Two 1.0 mm wire ropes run along a robot finger, one on each side of its centre line, between two pulleys with a rope-centre radius of 7.2 mm. A wheel between them should push both slightly outward, so that a gauged beam under it feels the difference in their pull: 9 N when one pulls 150 N more than the other.

The wheel's axis is on the centre line, 44 mm from one pulley and 26 from the other. It turns on a 3 × 7 × 3 ball bearing, centred on the ropes' plane, on the beam's post. The beam's face is 1.7 mm to one side of that plane; the open edge of the wheel's pocket is 2.2 mm to the other. The pocket round the wheel has a radius of 9.4.

The ropes move 6 mm, in opposite directions, so the wheel turns with them. Friction would spoil the reading. Dry, 180 a year.

The ropes' deflection sets the size. A rope-centre radius of 8.2 mm, 1 mm more than the pulleys', bends each rope by 1/44 + 1/26 = 0.061 rad. At 150 N that is 9.2 N on the beam, and equal pulls cancel.

The groove is 1.1 mm wide with a floor 15.4 mm across. Its rims, 16.6 mm across, cover a little more than half the rope and clear the pocket by 1.1 mm.

The wheel is turned from 7075 bar, groove and bearing seat in one chucking: any runout would show up as a false force. The bearing is pressed into a 6.995 mm seat against a 0.4 mm lip with a 5.9 mm hole, which touches only the outer ring.

On the beam's side the wheel ends 1.35 mm from the ropes' plane, 0.15 short of the bearing, and so stays 0.35 mm off the beam. On the other side it stays 0.3 mm inside the pocket's edge.

CAD program (FreeCAD, mm):

```python
"""Sensor wheel."""

import FreeCAD as App
import Part
from FreeCAD import Vector

ROPE_D = 1
ROPE_GROOVE = 1.1
SENSOR_R = 8.2
B683 = (3, 7, 3)
BEARING_PRESS = 0.005


def stepped(start, *steps, lead):
    """The (radius, z) line of a shaft, from steps (diameter, end), with a chamfer at both ends; lead is negative for a bore."""
    line = []
    for d, end in steps:
        line += [(d / 2, start), (d / 2, end)]
        start = end
    (r0, z0), (r1, z1) = line[0], line[-1]
    return [(r0 - lead, z0), (r0, z0 + abs(lead)), *line[1:-1], (r1, z1 - abs(lead)), (r1 - lead, z1)]


def turned(outside, inside):
    """Revolves what lies between two (radius, z) lines, both with z rising."""
    points = [Vector(r, 0, z) for r, z in outside + inside[::-1]]
    profile = Part.Face(Part.makePolygon(points + points[:1]))
    return profile.revolve(Vector(0, 0, 0), Vector(0, 0, 1), 360)


SENSOR_WHEEL_OUTSIDE = stepped(-1.35, (2 * SENSOR_R + 0.2, -ROPE_GROOVE / 2), (2 * SENSOR_R - ROPE_D, ROPE_GROOVE / 2), (2 * SENSOR_R + 0.2, 1.9), lead=0.15)
SENSOR_WHEEL_INSIDE = stepped(-1.35, (B683[1] - BEARING_PRESS, B683[2] / 2), (5.9, 1.9), lead=-0.15)

wheel = turned(SENSOR_WHEEL_OUTSIDE, SENSOR_WHEEL_INSIDE)

result = wheel
Part.show(result)
```
